Each battery door of a mobile robot stands on two of these and is held at its foot by their magnets. It lifts off by hand. Datum: the top of the steel floor plate, below the door's inner face.
- Magnet: Ø15 × 5 mm. It rests on the plate with its centre 27 mm inboard. The plate's edge is 17 mm inboard.
- Door: 3 mm ABS. Its inner face is upright from 48.5 mm height upward. Below that it curves inward, by 0.4 mm at 30 mm height and 2.2 mm at 12 mm.
- The door has a 27 mm square window with R6 corners, centred at 32.5 mm height. This part fills it nearly flush.
- The outside of the door shows no fastener.
- Load: half the weight of a door under 1 kg, and the magnet's pull at each removal.
- 400 a year, indoors, painted to match.

A bonded ABS block suits an ABS door. Printing gives the odd profile without a mould. The body has one section over its 26 mm width, so it is printed lying on its side.

A 25.8 mm square stands out of the body into the door's window. It sets the position while the adhesive cures and closes the hole, ending within 1 mm of the curved outer face.

The bond is a 14 × 26 mm pad on the upright part of the door, above the curve. Below the pad the body steps back 3 mm, so the curved wall can't push it out of line.

From there a sloping web leads inboard to the magnet. The magnet's pocket is Ø15.4 and 4 mm deep, so 1 mm of the magnet stands proud. The steel plate then meets the magnet and not the plastic.

The model, in build123d:

```python
"""Door foot. Bonded inside a door, and located by its square in the door's window; its magnet stands on the floor plate.
Drawn at its x and z in the robot, but with its own middle at y = 0: x runs outward from the robot's middle and z up from the ground. The brief's datum lies at x = 298, z = 63.53."""

import math
from build123d import *

def both(size, about=0):
    return (about - size, about + size)


SKIRT_HALF = (301, 375)
SKIRT_WALL = 3
SKIRT_TUCK = ((40, 12), (58, 6), (76, 2.2), (94, 0.4), (112, 0))  # height, and how far the skirt draws in there
LATCH_Z = 96
LATCH_SIZE = 26
FLOOR_Z = 54
FLOOR_T = 9.53
FLOOR_HALF = (281, 355)
FOOT_MAGNET = (15, 5)
MAGNET_PROUD = 1
CUT = Mode.SUBTRACT
ALONG_X = Plane.YZ  # features drawn in (y, z) that run along x
ALONG_Y = Plane(origin=(0, 0, 0), x_dir=(0, 0, 1), z_dir=(0, 1, 0))  # features drawn in (z, x) that run along y


def outline(*corners):
    """A sketch from corners (u, v) or (u, v, radius)."""
    points = [Vector(*c[:2]) for c in corners]
    ends = []
    for k, corner in enumerate(corners):
        here, radius = points[k], corner[2] if len(corner) > 2 else 0
        back, on = (points[k - 1] - here).normalized(), (points[(k + 1) % len(points)] - here).normalized()
        half = math.radians(back.get_angle(on)) / 2
        run = radius / math.tan(half)
        ends.append((here + back * run, radius and here + (back + on).normalized() * (radius / math.sin(half) - radius), here + on * run))
    with BuildSketch() as sketch:
        with BuildLine():
            for k, (start, middle, end) in enumerate(ends):
                if (start - ends[k - 1][2]).length > 1e-6:
                    Line(ends[k - 1][2], start)
                if (end - start).length > 1e-6:
                    ThreePointArc(start, middle, end)
        make_face()
    face = sketch.face()
    return face if face.normal_at().Z > 0 else -face


def panel(us, vs, radius=0):
    """A rectangle between limits, with round corners."""
    return outline((us[0], vs[0], radius), (us[1], vs[0], radius), (us[1], vs[1], radius), (us[0], vs[1], radius))


def prism(sketch, a, b, on=Plane.XY, mode=Mode.ADD):
    """Extrudes a sketch from a to b along the plane's normal."""
    return extrude(on.offset(a) * sketch, amount=b - a, dir=on.z_dir, mode=mode)


def drum(diameter, a, b, spots=((0, 0),), on=Plane.XY, mode=Mode.ADD):
    """Cylinders from a to b along the plane's normal."""
    with Locations(*[on.location * Pos(u, v, (a + b) / 2) for u, v in spots]):
        Cylinder(diameter / 2, abs(b - a), mode=mode)


def bore(diameter, a, b, spots=((0, 0),), on=Plane.XY):
    drum(diameter, a, b, spots, on, CUT)


inside, foot, half, toe = SKIRT_HALF[0] - SKIRT_WALL, FLOOR_Z + FLOOR_T + MAGNET_PROUD, LATCH_SIZE / 2, FLOOR_HALF[0] - 21
straight = SKIRT_TUCK[-1][0] + 1
with BuildPart() as holder:
    prism(outline((foot, toe), (foot, FLOOR_HALF[0] + 1), (LATCH_Z - half, inside - 3), (straight, inside - 3), (straight, inside), (straight + 14, inside), (straight + 14, inside - 7, 3),
                  (foot + 10, toe, 3)), *both(half), ALONG_Y)
    prism(panel(both(half - 0.1), both(half - 0.1, LATCH_Z), 5.5), inside - 5, SKIRT_HALF[0] - 0.6, ALONG_X)
    bore(FOOT_MAGNET[0] + 0.4, foot, foot + FOOT_MAGNET[1] - MAGNET_PROUD, [(FLOOR_HALF[0] - 10, 0)])

result = holder.part
```
